A countershaft in a robot thumb, between a small motor and the toothed sector that twists the thumb.

- Sector: module 0.3, 84 teeth, pressure angle 25°, profile shift −0.45, 13.5 mm from the shaft's axis. The ratio to it must be 14:1.
- Sector's teeth: 0.4 to 1.9 mm from the front end of the 2.4 mm that the pinion may take up.
- A brass wheel with a 1.20 mm bore, 1.3 mm wide, sits right behind the pinion and has to turn with it.
- Two bronze bushes, bored 0.93 mm and 1 mm long, with their faces 4.05 mm apart; they also take the end thrust.
- Peak torque 6.4 mNm, up to 2,400 rpm, greased.
- Needed: five a year.

84 / 14 leaves six teeth. So few would be badly undercut at normal proportions, and a profile shift of 0.45 removes nearly all of that. The pinion is then 2.54 mm across. Bored for a 0.9 mm shaft, it would keep only 0.2 mm under the tooth roots, too thin for a press fit, so shaft and teeth are one piece: 42CrMo4, turned, hobbed, hardened and ground.

Behind the 2.4 mm of teeth lies a seat of 1.22 mm. It is thinner than the tooth roots (1.32 mm), so the wheel presses on over it and stops against the teeth.

The journals are 0.9 mm, each 1.2 mm long. The sector pushes with 6.4 / 0.9 = 7.1 N, or 7.8 N along the flank, of which the front journal takes about 5 N. Bent over 0.55 mm, that gives 40 MPa.

The shoulders are 3.95 mm apart, which leaves 0.1 mm of end float between the bushes.

The part in CadQuery (millimetres):

```python
"""Twist shaft."""

from math import acos, cos, degrees, pi, radians, sin, tan
import cadquery as cq

BACKLASH = 0.02
PINION = (0.3, 6, 0.45, 25, 2.54, BACKLASH)
JOURNAL = 0.9
JOURNAL_LEAD = 0.1
JOURNAL_LENGTH = 1.2
GEAR_BUSH_PROUD = 0.1
WHEEL_SEAT = 1.2
FLOAT = 0.05
BULGE_X = 18.3
TWIST_PINION_X = (20, 22.4)


def polar(r, angle):
    return r * cos(radians(angle)), r * sin(radians(angle))


def pitch_r(gear):
    return gear[0] * gear[1] / 2


SHOULDER = GEAR_BUSH_PROUD + FLOAT
TWIST_SHAFT = tuple(TWIST_PINION_X[1] - x for x in (TWIST_PINION_X[1] + JOURNAL_LENGTH, TWIST_PINION_X[1], *TWIST_PINION_X[::-1], BULGE_X + SHOULDER, BULGE_X + SHOULDER - JOURNAL_LENGTH))


def base_r(gear):
    return pitch_r(gear) * cos(radians(gear[3]))


def half_tooth(gear, r, backlash):
    """Half a tooth's thickness at radius r, in radians."""
    module, _, shift, pressure, *_ = gear
    angle, there = radians(pressure), acos(base_r(gear) / r)
    return (module * (pi / 2 + 2 * shift * tan(angle)) - backlash) / (2 * pitch_r(gear)) + tan(angle) - angle - tan(there) + there


def teeth(gear, start):
    """The outline of the involute teeth at height start; tooth 0 points along +X."""
    module, count, shift, _, outside, backlash = gear
    root = pitch_r(gear) - module * (1.25 - shift)
    low = base_r(gear)
    radii = (low, (2 * low + outside / 2) / 3, outside / 2)
    widths = [degrees(half_tooth(gear, q, backlash)) for q in radii]
    profile = cq.Workplane("XY", origin=(0, 0, start)).moveTo(*polar(root, widths[0] - 360 / count))
    for k in range(count):
        middle = k * 360 / count
        rise = [polar(q, middle - w) for q, w in zip(radii, widths)]
        fall = [polar(q, middle + w) for q, w in zip(radii, widths)]
        profile = (
            profile.lineTo(*polar(root, middle - widths[0]))
            .lineTo(*rise[0])
            .threePointArc(rise[1], rise[2])
            .lineTo(*fall[2])
            .threePointArc(fall[1], fall[0])
            .lineTo(*polar(root, middle + widths[0]))
        )
    return profile.close()


def boss(d, foot, top):
    return cq.Workplane("XY", origin=(0, 0, foot)).circle(d / 2).extrude(top - foot)


def pinion_shaft(foot, lower, teeth_from, wheel_z, upper, end):
    journal = boss(JOURNAL, foot, end).faces(">Z").edges().chamfer(JOURNAL_LEAD)
    seat = boss(WHEEL_SEAT + 0.02, lower, upper)
    pinion = teeth(PINION, teeth_from).extrude(wheel_z - teeth_from)
    return journal.union(seat).union(pinion)


result = pinion_shaft(*TWIST_SHAFT)
```
